On top of a drone's battery case sits its satellite receiver, which needs a cover that radio signals pass through. The cover also carries the receiver, so that both lift off together. Datum: the middle of the case's top face, z up.

- Case: flat top with a 72 x 62 mm opening, and pilot holes for 2.2 mm tapping screws, 6.5 mm long, at (±45.5, ±16).
- Receiver: 18 g, a 43 x 43 mm board 1.6 mm thick with its upper face at z = 3. Holes for 2.2 mm screws, driven from below, at (±18, ±18).
- Its antenna is 25 x 25 mm and rises to z = 7; don't touch it. Parts underneath reach z = -1.6, inside the opening.
- Used outdoors in cold and damp, and gripped when the battery is carried.
- 100 a year.

Metal would shield the antenna, and a mould isn't worth its price for 100 a year. The cap is sintered from PA12 and painted.

It is a shallow hood, 83 x 74 mm at its foot and 10 mm high. The sides lean in by 12 degrees and the upper edge is rounded by 3.5 mm, so there is nothing sharp to grip. The roof is 1 mm thick with its inner face at z = 9, which leaves 2 mm over the antenna.

Four bosses hang from the roof down to z = 3. The receiver's board is screwed up against them, and their pilot holes stop 1.2 mm short of the outside.

Round the foot runs a 2 mm flange, 98 x 85 mm. It reaches past the case's opening by 13 mm at the ends and 11.5 mm at the sides, and has room for the four case screws outside the hood.

The model, in build123d:

```python
"""Box cap."""

from build123d import *

def corners(x, y):
    return [(x, y), (-x, y), (-x, -y), (x, -y)]


CLEAR = {2: 2.2, 2.2: 2.5, 2.5: 2.8, 2.9: 3.3, 3: 3.4, 4: 4.5}
PILOT = {2.2: 1.7, 2.9: 2.3}  # for thread-forming screws
BOX_WALL = 1
CAP_SKIRT = (98, 85, 2)
CAP_SIZE = (83, 74)
CAP_H = 10
CAP_SCREWS = corners(45.5, 16)
GNSS_HOLES, GNSS_Z = corners(18, 18), 3
UP = (Align.CENTER, Align.CENTER, Align.MIN)
CUT = Mode.SUBTRACT

with BuildPart() as cap:
    with BuildSketch():
        RectangleRounded(*CAP_SIZE, 10)
    extrude(amount=CAP_H, taper=12)
    fillet(cap.edges().group_by(Axis.Z)[-1], 3.5)
    with BuildSketch():
        RectangleRounded(*CAP_SKIRT[:2], 12)
    extrude(amount=CAP_SKIRT[2])
    with BuildSketch():
        RectangleRounded(CAP_SIZE[0] - 5, CAP_SIZE[1] - 5, 8)
    extrude(amount=CAP_H - BOX_WALL, taper=12, mode=CUT)
    with Locations(*[(x, y, GNSS_Z) for x, y in GNSS_HOLES]):
        Cylinder(2.8, CAP_H - GNSS_Z - 1, align=UP)
        Cylinder(PILOT[2.2] / 2, 5.8, align=UP, mode=CUT)
    with Locations(*CAP_SCREWS):
        Cylinder(CLEAR[2.2] / 2, CAP_H, align=UP, mode=CUT)

result = cap.part
```
